- Guards one start button of a two-hand console (ISO 13851), so that an elbow or a falling object can't press it, and one hand can't span both.
- Datum: the console's centre. Its top is 388 x 112 mm, with corners rounded to 16 mm.
- The button stands 152 mm out. Its head is 40 mm across and 36 mm high, and is pressed from above by a hand from the front.
- A smaller button's collar ends 73 mm out and must stay free.
- A separate flat plate closes the back from the wall to 170 mm out. The last 24 mm stay open.
- Someone may lean on it with 200 N.
- 40 a year.

One bent strip gives both the wall toward the console's middle and the roof over the button. The hand comes in from the front or the outer end.

The wall's outer face stands 101 mm from the centre, 28 mm clear of the small button's collar. The roof runs 93 mm from there and ends flush with the console. Its underside is 76 mm up, which leaves 40 mm above the button's head for a hand. At 108 mm wide, the hood sits 2 mm inside the console's edges, a ledge for the weld.

The bend is rolled to a 30 mm inner radius, so the knuckles meet no sharp corner inside. The roof's two free corners are cut to a 16 mm radius, like the console's. Square ones would stand 5 mm out past those, where the hand comes in. With 200 N on the roof's end, 3 mm S235 sees 200 x 90/(108 x 3²/6) = 111 MPa, about half its yield, even without the back plate.

It is laser-cut, rolled and tumbled to take off the burr, then welded on and painted.

The part in FreeCAD (millimetres):

```python
"""Button hood. x = 0 is the wall's inner face, 104 mm out from the console's centre, and x points outward; z = 0 is the console's top."""

import math
import FreeCAD as App
import Part
from FreeCAD import Vector

HOOD_WIDE = 108
HOOD_T = 3
HOOD_BEND = 30
HOOD_HIGH = 76
HOOD_CORNER = 16  # of the roof's free corners, as the console's
HOOD_PATH = [(0, 0), (0, HOOD_HIGH), (90, HOOD_HIGH)]


def bent(path, t, r, y0, y1):
    """Sheet of thickness t to the left of a path in XZ, up a wall and out along a roof, with a bend of inner radius r."""
    (x0, z0), (_, z1), (x1, _) = path
    cx, cz = x0 + r, z1 - r

    def on_bend(radius):
        d = radius * math.sqrt(0.5)
        return Vector(cx - d, y0, cz + d)

    near = [Vector(x0, y0, z0), Vector(x0, y0, cz), Vector(cx, y0, z1), Vector(x1, y0, z1)]
    far = [Vector(x0 - t, y0, z0), Vector(x0 - t, y0, cz), Vector(cx, y0, z1 + t), Vector(x1, y0, z1 + t)]
    outline = Part.Wire([
        Part.LineSegment(near[0], near[1]).toShape(),
        Part.Arc(near[1], on_bend(r), near[2]).toShape(),
        Part.LineSegment(near[2], near[3]).toShape(),
        Part.LineSegment(near[3], far[3]).toShape(),
        Part.LineSegment(far[3], far[2]).toShape(),
        Part.Arc(far[2], on_bend(r + t), far[1]).toShape(),
        Part.LineSegment(far[1], far[0]).toShape(),
        Part.LineSegment(far[0], near[0]).toShape(),
    ])
    return Part.Face(outline).extrude(Vector(0, y1 - y0, 0))


def make_button_hood():
    hood = bent(HOOD_PATH, HOOD_T, HOOD_BEND, -HOOD_WIDE / 2, HOOD_WIDE / 2)
    end = HOOD_PATH[-1][0]
    corners = [e for e in hood.Edges if abs(e.CenterOfMass.x - end) < 1e-4 and abs(e.Length - HOOD_T) < 1e-4]
    return hood.makeFillet(HOOD_CORNER, corners)


result = make_button_hood()
Part.show(result)
```
